A servo rotor that turns at up to 4,500 rpm needs metal at its rear end that can be drilled away to balance it. The shaft has a 30.06 mm seat, 7.5 mm long, behind a shoulder of 33 mm; the magnets, 40 mm across, end 0.3 mm ahead of that shoulder, and a glass band wound over them runs on 1.7 mm past it and needs support. The rotor must pass a 42 mm stator bore. It works at about 120 °C, and stray magnetic paths beside the magnets cost torque. Build rate: 6,000 rotors a year, one of these on each.

Brass suits on three counts: it is not magnetic, so it does not bridge the magnets' ends; it is dense, at 8.5 g/cm³; and it drills cleanly. The ring is turned from tube and parted off.

Its outside is 40 mm, level with the magnets, so the band runs on to it without a step. Of its 6.5 mm length the band covers 1.7, which leaves 4.8 mm of bare rim to drill. A hole 3 mm wide and 4 mm deep takes out 0.24 g.

The 30 mm bore is shrunk on with 0.06 mm of grip. At 120 °C brass has outgrown steel by about 30 × 8·10⁻⁶ × 100 = 0.024 mm, so more than half the grip remains. The ring seats on the shaft's shoulder and so never presses on the magnets. A 0.5 mm chamfer in the bore leads it on.

The model, in CadQuery:

```python
"""Rear balance ring."""

import cadquery as cq

LEAD_IN = 0.5  # chamfer at the bore's mouth
MAGNET_D = 40
BALANCE_T = 6.5
BALANCE_BORES = (33.5, 30)

bore = BALANCE_BORES[1]

result = (
    cq.Workplane("XY")
    .circle(MAGNET_D / 2)
    .circle(bore / 2)
    .extrude(BALANCE_T)
    .faces("<Z")
    .edges(cq.selectors.RadiusNthSelector(0))
    .chamfer(LEAD_IN)
    .faces("<Z")
    .edges(cq.selectors.RadiusNthSelector(-1))
    .chamfer(0.3)
)
```
